An end truck carries one end of a gantry bridge on two wheels. This is the part between the bridge's legs above and the wheels below.

- Datum: the truck's middle; x across, y along the runway.
- Below it stand two 15 mm cheeks, outer faces 210 mm apart, and two end walls, outer faces 1,450 mm apart.
- Wheel blocks, 120 mm wide and 160 mm long, sit below at y = ±550. M12 threads at x = ±48, y = ±515 and ±585.
- Guide-roller holders below: M12 threads at x = ±45, y = ±680, and a fixed 16 mm dowel at x = 0.
- The legs' feet stand on top: M20 threads at x = ±50, y = ±305 and ±425. A 16 mm dowel at x = 0, y = ±365 fixes each foot once the bridge is square.
- Worst wheel load: 38 kN upward, in hard braking.
- 24 a year.

What sizes this plate is the wheel block pushing up between the cheeks. Over a 195 mm span, 38 kN spread over 120 mm gives 38,000 × (195/4 − 120/8) = 1.3 kN m. On the block's 160 mm length, 15 mm of plate sees about 214 MPa; 12 mm would see 334 MPa. I take 15 mm S355.

The outline, 210 x 1,450 mm, is laser-cut and covers cheeks and end walls. The holes wait until the truck is welded, because shrinkage would shift them.

Screw holes are clearance size, 13.5 mm for M12 and 22 mm for M20, so that legs and wheels can be aligned. The wheel blocks have no dowels: they are lined up along y, and their tightened screws hold them there by friction. Legs and roller holders take their position from dowels. The roller holders bring theirs, which slide into 16.03 mm holes. The legs' dowels are pressed into 16 mm holes here, reamed through once the bridge is square.

The model, in CadQuery:

```python
"""Truck top."""

import cadquery as cq


def grid(xs, ys):
    return [(x, y) for x in xs for y in ys]


def both(value):
    return (-value, value)


CLEAR = {3: 3.4, 4: 4.5, 5: 5.5, 6: 6.6, 8: 9, 10: 11, 12: 13.5, 16: 17.5, 20: 22}  # ISO 273, medium
BLOCK_SCREWS = grid(both(35), both(48))
HOLDER_AHEAD = 130
HOLDER_SCREWS = grid((0,), both(45))
DOWEL_HOLE = 16.03
TRUCK_L = 1450
TRUCK_W = 210
TRUCK_T = 15
TRUCK_WHEEL = 550
LEG_BOLTS, LEG_DOWEL = grid(both(50), (305, 425)), (0, 365)


def truck_screws():
    """Where the wheel blocks and roller holders are screwed under a truck's top."""
    along = [(TRUCK_WHEEL + u, v) for u, v in BLOCK_SCREWS] + [(TRUCK_WHEEL + HOLDER_AHEAD + u, v) for u, v in HOLDER_SCREWS]
    return [(v, way * u) for u, v in along for way in both(1)]


top = (
    cq.Workplane("XY")
    .box(TRUCK_W, TRUCK_L, TRUCK_T, centered=(True, True, False))
    .faces(">Z")
    .workplane(origin=(0, 0, 0))
    .pushPoints(truck_screws())
    .hole(CLEAR[12])
    .pushPoints([(x, way * y) for x, y in LEG_BOLTS for way in both(1)])
    .hole(CLEAR[20])
    .pushPoints(grid((0,), both(LEG_DOWEL[1])))
    .hole(16)
    .pushPoints(grid((0,), both(TRUCK_WHEEL + HOLDER_AHEAD)))
    .hole(DOWEL_HOLE)
)

result = top
```
